- Closes off a microbalance's weighing cell from draughts, heat and electrical noise.
- Datum: x = 0 and y = -14 on the stem's axis, y rearward, z above the bench.
- Stands on a rim at z = 18. M4 threads at (12, -91) and (34, 113).
- Contents: from x = -20 to 46 and y = -79 to 99, up to z = 69.5. The motor's live terminals are at x = 46.
- Stem: 5 mm, passes through the top untouched.
- A ring weight, 30 mm across, is parked round the stem from z = 64.5 to 69.3. A knock may shift it by 1 mm at most. A leaf spring, 14 mm wide, holds it down; its upper face is at z = 68.5 and its two M3 screws at (±7, 16).
- A coil spring, 4.7 mm inside, stands on top at (0, 35).
- Cables leave on the left at y = -44 and 32.
- If the pan is pressed, a sleeve of 16 mm comes down round the stem at z = 74.8, with up to 25 N.
- 3,000 a year.

Metal evens out heat and screens the cell. A box with this many bosses is best die cast: aluminium A380, 2.5 mm walls, 1.5° of draft.

- It measures 78 x 190 mm and lies 14 mm off the stem to the right, where the motor needs the room. Its terminals keep about 3.5 mm from the grounded wall.
- The top is at z = 74.5, so the sleeve lands on it after 0.3 mm. The stem passes a 10 mm hole with 2.5 mm all round.
- A round guard hangs from the roof to z = 65.3. Its bore is 31 mm at the roof and widens by 3° for the mould, which leaves the weight 0.7 mm. A 16 mm gap lets the leaf spring in. Towards this gap the weight meets only the gap's corners and can shift 0.85 mm. With a bore of 31.5 mm it could shift 1.1 mm there, 0.1 mm too far.
- Two bosses end at z = 68.5 and take the leaf's screws; their threads run through the roof, 6 mm long.
- A peg, 4 mm high, holds the coil spring.
- Two notches in the left edge pass the cables.
- Ears, 3.5 mm thick, at both ends take the M4 screws, reached from above.

CAD program (FreeCAD, mm):

```python
"""Cell cover."""

import math

import FreeCAD as App
import Part
from FreeCAD import Vector

WALL = 2.5
EARTH_AT = (0, 35)
EARTH_D = 5.5
EARTH_WIRE = 0.4
PAN_Y = -14
SEAT_Z = 62.5
WEIGHT_D = 30
WEIGHT_H = 3.6
WEIGHT_BOSS_D = 20
WEIGHT_LIFT = 2
FORK_Z = SEAT_Z + WEIGHT_LIFT
RETAINER_T = 0.4
RETAINER_BORE = 18.6
RETAINER_W = 14
RETAINER_U = 30
RETAINER_PRESS = 0.7
RETAINER_Z = FORK_Z + WEIGHT_H + (WEIGHT_BOSS_D - RETAINER_BORE) / 2 - RETAINER_PRESS  # its eye presses on the weight's cone
RETAINER_SCREWS = [(-7, RETAINER_U), (7, RETAINER_U)]
COVER_AT, COVER_W, COVER_L, COVER_Z0, COVER_Z1, COVER_EAR = (14, 11), 78, 190, 18, 74.5, 3.5
GUARD_BORE, GUARD_Z = WEIGHT_D + 1, FORK_Z + 0.8  # a knock shifts the parked weight 0.85 mm at most, towards the gap; its seat catches 2
COVER_SCREWS, CABLE_YS = [(12, -91), (34, 113)], (-44, 32)


def rounded(w, h, r, at, z):
    """The outline of a w x h rectangle with corner radius r, centred over at."""
    x, y = at
    a, b = w / 2 - r, h / 2 - r
    corners = [(a, b, 0), (-a, b, 90), (-a, -b, 180), (a, -b, 270)]
    arcs = [
        Part.makeCircle(r, Vector(x + u, y + v, z), Vector(0, 0, 1), start, start + 90)
        for u, v, start in corners
    ]
    edges = []
    for arc, following in zip(arcs, arcs[1:] + arcs[:1]):
        end = arc.valueAt(arc.LastParameter)
        edges += [arc, Part.makeLine(end, following.valueAt(following.FirstParameter))]
    return Part.Wire(edges)


def taper(plan, at, z0, z1, draft):
    """A prism over plan (width, length, corner radius) from z0 to z1 that narrows on its way by the draft."""
    w, h, r = plan
    inset = abs(z1 - z0) * math.tan(math.radians(draft))
    start = rounded(w, h, r, at, z0)
    end = rounded(w - 2 * inset, h - 2 * inset, r - inset, at, z1)
    return Part.makeLoft([start, end], True, True)


def taper_disc(d, at, z0, z1, draft):
    """A round prism from z0 to z1 that narrows on its way by the draft."""
    height = abs(z1 - z0)
    end_r = d / 2 - height * math.tan(math.radians(draft))
    return Part.makeCone(d / 2, end_r, height, Vector(*at, z0), Vector(0, 0, 1 if z1 > z0 else -1))


def fillet_top(shape, z, r):
    """Round the edges that lie at height z."""
    edges = [e for e in shape.Edges if all(abs(v.Z - z) < 1e-4 for v in e.Vertexes)]
    return shape.makeFillet(r, edges)


def cover_plan(inset=0):
    return COVER_W - 2 * inset, COVER_L - 2 * inset, 8 - inset


def cover_room():
    room = taper(cover_plan(WALL), COVER_AT, COVER_Z0, COVER_Z1 - WALL, 1.5)
    room = fillet_top(room, COVER_Z1 - WALL, 1.5)
    for y in CABLE_YS:
        room = room.fuse(taper((10, 12, 1), (COVER_AT[0] - COVER_W / 2, y), COVER_Z0, COVER_Z0 + 8, 5))
    return room.removeSplitter()


def cover_casting():
    cover = taper(cover_plan(), COVER_AT, COVER_Z0, COVER_Z1, 1.5)
    cover = fillet_top(cover, COVER_Z1, 4)
    for x, y in COVER_SCREWS:
        ear_at = (x, y + (6 if y < 0 else -6))
        cover = cover.fuse(taper((12, 24, 5.5), ear_at, COVER_Z0, COVER_Z0 + COVER_EAR, 3))
    cover = cover.removeSplitter().cut(cover_room())
    for x, u in RETAINER_SCREWS:
        cover = cover.fuse(taper_disc(7, (x, PAN_Y + u), COVER_Z1 - 1, RETAINER_Z + RETAINER_T, 4))
    # guard round the weight, open for the retainer, and peg for the earth spring
    roof = COVER_Z1 - WALL
    return (
        cover.fuse(taper_disc(GUARD_BORE + 2 * WALL, (0, PAN_Y), roof, GUARD_Z, 3))
        .cut(taper_disc(GUARD_BORE, (0, PAN_Y), roof, GUARD_Z, -3))
        .cut(taper((RETAINER_W + 2, 12, 1), (0, PAN_Y + GUARD_BORE / 2), roof, GUARD_Z, -3))
        .fuse(taper_disc(EARTH_D - 2 * EARTH_WIRE, EARTH_AT, COVER_Z1, COVER_Z1 + 4, 3))
        .removeSplitter()
    )


def bores(points, z, d, depth):
    """The rooms of equal holes that go down from z."""
    return [Part.makeCylinder(d / 2, depth, Vector(x, y, z - depth)) for x, y in points]


holes = (
    bores([(0, PAN_Y)], COVER_Z1, 10, WALL)
    + bores(COVER_SCREWS, COVER_Z0 + COVER_EAR, 4.5, COVER_EAR)
    + bores([(x, PAN_Y + u) for x, u in RETAINER_SCREWS], COVER_Z1, 3, COVER_Z1 - RETAINER_Z - RETAINER_T)
)
result = cover_casting().cut(Part.makeCompound(holes)).removeSplitter()
Part.show(result)
```
